One side of a robot's shin has to be covered, from the knee joint to the ankle motor.

Datum: knee axis at the leg's middle; x along the shin, z sideways, y toward the calf.
- The thigh turns 142° about the knee and reaches z = 21.6.
- Knee fork: outer face at z = 23.5, 22 mm wide, ending at x = 30, with screw heads 1.6 mm high. It has a 5 mm hole at x = 19, and a slot 4.4 mm wide from its free end to the knee axis, which lays the shaft's end open; the shaft has a 2.5 mm hole on the axis.
- Ankle motor: x from 30 to 70, y ±10, face at z = 18, M2 threads at (34, ±7). Its output disc, radius 9, is at x = 60; a fork turns there at z = 22. The fork's own cover turns with it, from z = 22.4 outward, and reaches x = 40. A lead to the foot, three cores of 1.3 mm, leaves the motor at z = 0, about 45° from x toward the guard.
- A guard lies beyond y = -15.6, with its sides 27.4 mm out. Its screw tubes are at x = 38, z = ±12.
- The opposite cover meets this one at z = 0.
- It takes knocks when the robot topples, but no drive torque.
- 10,000 a year.

The cover has to step over the thigh at the knee and then drop under the ankle's fork. So it has two levels: a cheek from z = 22.4 to 30.5, and a housing that stops at z = 20. A web joins them. The cheek clears the thigh by 0.8 mm, and the housing clears the fork by 2 mm.

It stands out where a fall will land, so I mould it in PC-ABS, which is tougher than plain ABS, with 2 mm walls.

Only the ankle end offers threads, so both screws go there. At the knee, a pin enters the hole in the shaft and a hollow peg the 5 mm hole in the fork. Their shoulders rest on the fork, which keeps the cheek from sagging on to the thigh.

A 2 mm lip along the housing lines up the opposite cover. Notches make room for the guard, its tubes and the lead to the foot. The cheek's tail stays above the web, so the mould opens without slides. Toward the calf, the cheek's outer face slopes in.

The model, in CadQuery:

```python
"""Shin lid. The origin is the brief's datum, but here the shin runs 11 degrees from X toward -Y; KNEE_BRACKET turns the brief's x and y into this frame."""

import math
import cadquery as cq

SHIN_DIP = 11  # degrees below level, from knee to ankle
WALL, RIB = 2, 1.2
DRAFT, BOSS_DRAFT = 1, 0.6
SMALL = dict(clear=2.4, bore=4.8, tube=7.2)  # M2 and 2.2 tapping screws
SEAT = 1.8
LAP = (0.95, 1.85)
LAP_HIGH = 2
SERVO_TAIL = 30
SERVO_SIDE = 10
SERVO_FACE = 18
HORN_R = 9
HORN = 22
FACE_FAR = [(26, 7), (26, -7)]
SIDE_HOLES = [(x, z) for x in (2, 22) for z in (-12, 12)]
PILOT_D = 2.5
SHEET = 1.5
WEB = 30
CHEEK = HORN + SHEET
PEG_HOLE = 5
PEG_X = 19
SHIN = WEB + SERVO_TAIL
LIMB, RIM, COVER = 20, 22.4, 30.5  # from a limb's middle: its shell; the rim and the outside of the covers over it
CHEEK_FACET = ((7, COVER), (31.5, 27))
SHIN_CHEEK = [(0, 0.5, 28.5), (13, -12.5, 14), (29, -0.7, 8)]  # the tail stays over the web, so that the mould opens
SHIN_UNDER, SHIN_SIDE = 15.5, 26.5  # from here on along the knee's bracket: the housing's underside; the side of the web between cheek and housing
SHIN_WEB = [(12, -SHIN_UNDER, 3), (39.5, -SHIN_UNDER, 4), (37, 16, 3), (13, 11.5, 3)]
SHIN_HOUSING = [(28, 4 - SHIN_UNDER, 4), (SHIN, 0, SHIN_UNDER), (28, 10, 4)]
SCOOP_SIDES = (27.7, 26.1)
SCOOP_RIM, SCOOP_RAKE = -4.5, 31  # the guard's open front: where it begins, and the degrees by which it leans back


def rounded(corners):
    """The circles (x, y, r) that round the corners (x, y, r) of an anticlockwise convex polygon."""
    circles = []
    for a, b, c in zip(corners[-1:] + corners[:-1], corners, corners[1:] + corners[:1]):
        u, v = ((cq.Vector(q[:2]) - cq.Vector(p[:2])).normalized() for p, q in ((a, b), (b, c)))
        centre = cq.Vector(b[:2]) + cq.Vector(-u.y - v.y, u.x + v.x) * (b[2] / (1 + u.dot(v)))
        circles.append((centre.x, centre.y, b[2]))
    return circles


def outline(workplane, circles, inset=0):
    """The wire of a band that runs anticlockwise round the circles."""
    pairs = list(zip(circles, circles[1:] + circles[:1]))
    ways = [math.atan2(b[1] - a[1], b[0] - a[0]) - math.asin((b[2] - a[2]) / math.dist(a[:2], b[:2])) for a, b in pairs]

    def on(c, t):
        return (c[0] + (c[2] - inset) * math.sin(t), c[1] - (c[2] - inset) * math.cos(t))

    band = workplane.moveTo(*on(circles[0], ways[-1]))
    for (a, b), before, way in zip(pairs, ways[-1:] + ways[:-1], ways):
        turn = (way - before) % math.tau
        band = band.threePointArc(on(a, before + turn / 2), on(a, way)).lineTo(*on(b, way))
    return band.close()


def prism(circles, z0, z1, inset=0, edge=0):
    """The outline, true at z0, drawn in by the draft toward z1, where its edge is rounded."""
    solid = outline(cq.Workplane("XY").workplane(offset=z0), circles, inset).extrude(z1 - z0, taper=DRAFT)
    return solid.faces(">Z").edges().fillet(edge) if edge > 0 else solid


def across(profile, plane, inset=0):
    """A side outline, from the corners of a polygon, run right through the piece."""
    return outline(cq.Workplane(plane).workplane(offset=-150), rounded(profile), inset).extrude(300)


def block(x0, x1, y0, y1, z0, z1):
    return cq.Workplane("XY").box(x1 - x0, y1 - y0, z1 - z0, centered=False).translate((x0, y0, z0))


def carved(circles, roof, inset, edge, low):
    """A drafted outline under a shaped roof, rounded where the two meet."""
    foot = min(-4, low - 2)
    solid = prism(circles, foot, 36, inset + foot * math.tan(math.radians(DRAFT))).intersect(roof)
    solid = solid.edges("not |X").filter(lambda e: e.BoundingBox().zmin > 20).fillet(edge)
    return solid.intersect(block(-200, 200, -200, 200, low, 50))


def pin(x, y, z0, z1, d, draft=0):
    """A round along Z, of diameter d at z0, that grows by the draft toward z1."""
    high, at, up = z1 - z0, cq.Vector(x, y, z0), cq.Vector(0, 0, 1)
    if draft:
        solid = cq.Solid.makeCone(d / 2, d / 2 + high * math.tan(math.radians(draft)), high, at, up)
    else:
        solid = cq.Solid.makeCylinder(d / 2, high, at, up)
    return cq.Workplane(obj=solid)


def rib(wide, long, tip, root):
    """A rib of that plan at its tip, thicker by the draft toward its root."""
    grow = (root - tip) * math.tan(math.radians(BOSS_DRAFT))
    return (
        cq.Workplane("XY")
        .workplane(offset=tip)
        .rect(wide, long)
        .workplane(offset=root - tip)
        .rect(wide + 2 * grow, long + 2 * grow)
        .loft(ruled=True)
    )


def turned(points):
    """A solid of revolution about Z through points (r, z)."""
    return cq.Workplane("XZ").polyline(points).close().revolve(360, (0, 0, 0), (0, 1, 0))


def screw_way(x, y, joint, to):
    """What a screw needs in its tube: counterbore from the side of `to`, and clearance hole."""
    return [pin(x, y, joint + SEAT, to, SMALL["bore"], BOSS_DRAFT), pin(x, y, joint - 1, joint + SEAT + 1, SMALL["clear"])]


def centre_pin(root):
    """Enters the hole in the end of the knee's shaft."""
    r = PILOT_D / 2 - 0.05
    return turned([(0, HORN - 1), (r - 0.3, HORN - 1), (r, HORN - 0.6), (r, CHEEK), (r + 0.06, root), (0, root)])


def pegs(root):
    """A pin in the knee's shaft and a hollow peg in its fork, each with a shoulder that bears on the fork's outer face."""
    r = PEG_HOLE / 2 - 0.11
    peg = turned([(1.2, HORN + 0.3), (PEG_HOLE / 2 - 0.45, HORN + 0.3), (r, HORN + 0.6), (r, CHEEK), (3.3, CHEEK), (3.4, root), (1.1, root)])
    return [centre_pin(root).union(rib(RIB, 8, CHEEK, root)), peg.translate((PEG_X, 0, 0))]


def lead_slot(wide, high=2.6):
    """Half of the slot in a limb's round end, toward -X, by which a lead passes."""
    slot = across([(-wide / 2 - 0.4, -4, 1), (wide / 2 + 0.4, -4, 1), (wide / 2, high, 2), (-wide / 2, high, 2)], "YZ")
    return slot.intersect(block(-30, -7, -50, 50, -5, 9))


def arch(x0, x1, top, r, plane):
    """A drafted notch from the seam up to top, between x0 and x1."""
    return across([(x0 - 1, -12, 1), (x1 + 1, -12, 1), (x1, top, r), (x0, top, r)], plane)


def faceted(facet, inset):
    """A roof that is level up to the facet's first point, and falls through its second."""
    (y0, z0), (y1, z1) = facet
    return across([(y1 + 6, -9, 3), (y1 + 6, z1 + (z1 - z0) * 6 / (y1 - y0), 3), (y0, z0, 12), (-60, z0, 3), (-60, -9, 3)], "YZ", inset)


KNEE_BRACKET = cq.Location((0, 0, 0), (0, 0, 1), -SHIN_DIP)
SHIN_SCREWS = [(SHIN - x, -y) for x, y in FACE_FAR]  # along the knee's bracket
GUARD_TOP = SHIN_UNDER + 0.1
GUARD_SCREWS = [(SHIN - x, z) for x, z in SIDE_HOLES[2:]]  # into the ankle servo's side


def on_bracket(part):
    """The part, turned from the knee's bracket into this frame."""
    return part.newObject([s.moved(KNEE_BRACKET) for s in part.vals()])


def rim_at(down):
    return SCOOP_RIM + (down - GUARD_TOP) * math.tan(math.radians(SCOOP_RAKE))


def shin_housing(inset, low):
    return prism(SHIN_HOUSING, low, LIMB - inset, inset, 2.6 - inset)


def shin_skin(inset=0, low=RIM, foot=0):
    """The knee's cheek from low up, the housing of the ankle servo, and the web between them."""
    cheek = carved(SHIN_CHEEK, faceted(CHEEK_FACET, inset), inset, 4.5 - inset, low)
    web = prism(rounded(SHIN_WEB), foot, SHIN_SIDE - inset, inset, 1.5 - inset)
    return cheek.union(on_bracket(web.add(shin_housing(inset, foot))))


def shin_notches():
    """For the knee; for the guard's side and its screw tubes; and for the ankle's lead."""
    (x, y), r, top = GUARD_SCREWS[1], SMALL["tube"] / 2 + 0.6, SHIN_UNDER - 0.3
    knee = arch(-40, WEB + 0.1, RIM, 1, "XZ")
    side = prism(
        rounded([(rim_at(top) - 0.5, -top, 0.5), (rim_at(40) - 0.5, -40, 0.5), (WEB + 5, -40, 0.5), (WEB + 5, -top, 0.5)]),
        RIM - 1,
        SCOOP_SIDES[0] - 0.2,
    )
    tubes = arch(WEB - 5, x + r, y + r, 1, "XZ").intersect(block(0, 60, -30, -SERVO_SIDE, -20, 50))
    lead = lead_slot(16).rotate((0, 0, 0), (0, 0, 1), 180 - 45).translate((SHIN, 0, 0))
    return [knee, side, tubes, lead]


# the cavity leaves the screw tubes and the pegs standing
cavity = shin_skin(WALL, -1, -1)
for x, y in SHIN_SCREWS:
    cavity = cavity.cut(on_bracket(pin(x, y, SERVO_FACE, COVER, SMALL["tube"] - 0.2, BOSS_DRAFT)))
for peg in pegs(COVER - 1):
    cavity = cavity.cut(on_bracket(peg))

shin = shin_skin().cut(cavity)
horn_hole = pin(SHIN, 0, 15, 22, 2 * HORN_R + 1.5)
for notch in [*shin_notches(), horn_hole]:
    shin = shin.cut(on_bracket(notch))
for x, y in SHIN_SCREWS:
    for hole in screw_way(x, y, SERVO_FACE, COVER + 1):
        shin = shin.cut(on_bracket(hole))

# lip along the housing
lip = shin_housing(LAP[0], -LAP_HIGH).cut(shin_housing(LAP[1], -3)).intersect(block(42, 66, 0, 30, -LAP_HIGH, 0.3))

result = shin.union(on_bracket(lip))
```
